Background: a model tank car has a railed working platform round the valve dome on top of its tank. Datum: centre of the platform's floor, top face; x across the car, y along it, z up; mm.

- The tank below has radius 12.3, with its axis at z −13.8.
- The dome stands on the floor on a 12.7 flange. Its plug passes down into the tank: 9.6 across, with two keys 1.2 wide reaching 11 across along y.
- Two guard rails of 0.5 wire, one at each end, are fitted from above. Each runs at z 11.1 along y ±15.2 and back along x ±12.25. Its ends turn down at y ±2.6 and reach z −1.5.
- Nothing may stand higher than z 17.
- Fingers will touch the rails.
- 20,000 a year.

Floor, posts and brackets are one HIPS moulding, because the posts must hold the wire in line without a jig. The floor is 22.6 × 33 mm and 1.1 mm thick.

The four corner posts taper from 2.4 × 2.6 mm to 2 × 2.2 mm so that they release. They stop at 12.2 mm. A 0.6 mm slot, open at the top, lets each rail drop in, and a small cap on the outer cheek stands beside the wire's corner.

The rails' ends need more depth than the floor has. A tread 2.3 mm high at each side gives them holes 1.6 mm deep.

Underneath, two cross brackets 1.1 mm thick are cut to the tank's 12.3 mm radius. They carry the platform near its ends and leave the floor 0.4 mm clear of the tank's crown. The centre hole follows the dome's plug and keys with 0.2 mm of play, so the dome locates the platform.

The model, in CadQuery:

```python
"""Platform."""

import cadquery as cq

GLUE_GAP = 0.1
SOCKET_PLAY = 2 * GLUE_GAP
TANK_Z = 28.5
TANK_R = 12.3
WIRE_D = 0.5
WIRE_SLOT = 0.6
FLOOR_Z, FLOOR_T, FLOOR_X, FLOOR_Y = 42.3, 1.1, 11.3, 16.5
STANCHION_H, STANCHION_LEAN = 12.2, 0.45
STANCHION_FOOT, STANCHION_HEAD = (2.4, 2.6), (2, 2.2)
CAP_X, CAP_H, BRACKET_X, BRACKET_H = 12.8, 1.1, 8.6, 5
GUARD_X, GUARD_Y, GUARD_Z = 12.25, FLOOR_Y - STANCHION_FOOT[1] / 2, 11.1
GUARD_GAP = 5.2
GUARD_SUNK = 1.5
TREAD_X, TREAD_L, TREAD_H = 13, 7.2, 2.3
SPIGOT_D = 9.6
KEY_W = 1.2
KEY_OUT = 0.7


def spigot_outline(play=0):
    """The dome's spigot with its two keys."""
    return (
        cq.Sketch()
        .circle((SPIGOT_D + play) / 2)
        .rect(KEY_W + play, SPIGOT_D + 2 * KEY_OUT + play)
        .clean()
    )


foot_x, head_x = FLOOR_X - STANCHION_FOOT[0] / 2, FLOOR_X + STANCHION_LEAN - STANCHION_HEAD[0] / 2
cheek = (STANCHION_HEAD[1] - WIRE_SLOT) / 2

# One corner: floor, ladder tread, and a stanchion slotted for the rail
floor = cq.Workplane("XY", origin=(0, 0, -FLOOR_T)).box(FLOOR_X, FLOOR_Y, FLOOR_T, centered=False)
tread = cq.Workplane("XY", origin=(TREAD_X - 2, 0, -TREAD_H)).box(2, TREAD_L / 2, TREAD_H, centered=False)
guard_hole = (
    cq.Workplane("XY", origin=(GUARD_X, GUARD_GAP / 2, 0))
    .circle(WIRE_SLOT / 2)
    .extrude(-(GUARD_SUNK + GLUE_GAP))
)
stanchion = (
    cq.Workplane("XY", origin=(foot_x, GUARD_Y, 0))
    .rect(*STANCHION_FOOT)
    .workplane(offset=STANCHION_H)
    .center(head_x - foot_x, 0)
    .rect(*STANCHION_HEAD)
    .loft(ruled=True)
)
cap = (
    cq.Workplane("XY", origin=(head_x, GUARD_Y + WIRE_SLOT / 2, STANCHION_H - CAP_H))
    .box(CAP_X - head_x, cheek, CAP_H, centered=False)
)
rail_slot = (
    cq.Workplane("XY", origin=(head_x, GUARD_Y, GUARD_Z - WIRE_D / 2))
    .box(4, WIRE_SLOT, 2, centered=(True, True, False))
)

# Bracket that sits on the tank
tank = (
    cq.Workplane("XZ", origin=(0, GUARD_Y, 0))
    .center(0, TANK_Z - FLOOR_Z)
    .circle(TANK_R)
    .extrude(1, both=True)
)
bracket = (
    cq.Workplane("XZ", origin=(0, GUARD_Y, 0))
    .polyline([(0, -FLOOR_T), (0, -BRACKET_H), (BRACKET_X, -BRACKET_H), (FLOOR_X - 0.5, -FLOOR_T)])
    .close()
    .extrude(0.55, both=True)
    .cut(tank)
)

socket = cq.Workplane("XY").placeSketch(spigot_outline(SOCKET_PLAY)).extrude(-FLOOR_T)

platform = (
    floor.union(tread)
    .cut(guard_hole)
    .union(stanchion)
    .union(cap)
    .cut(rail_slot)
    .union(bracket)
    .mirror("YZ", union=True)
    .mirror("XZ", union=True)
    .cut(socket)
)

result = platform
```
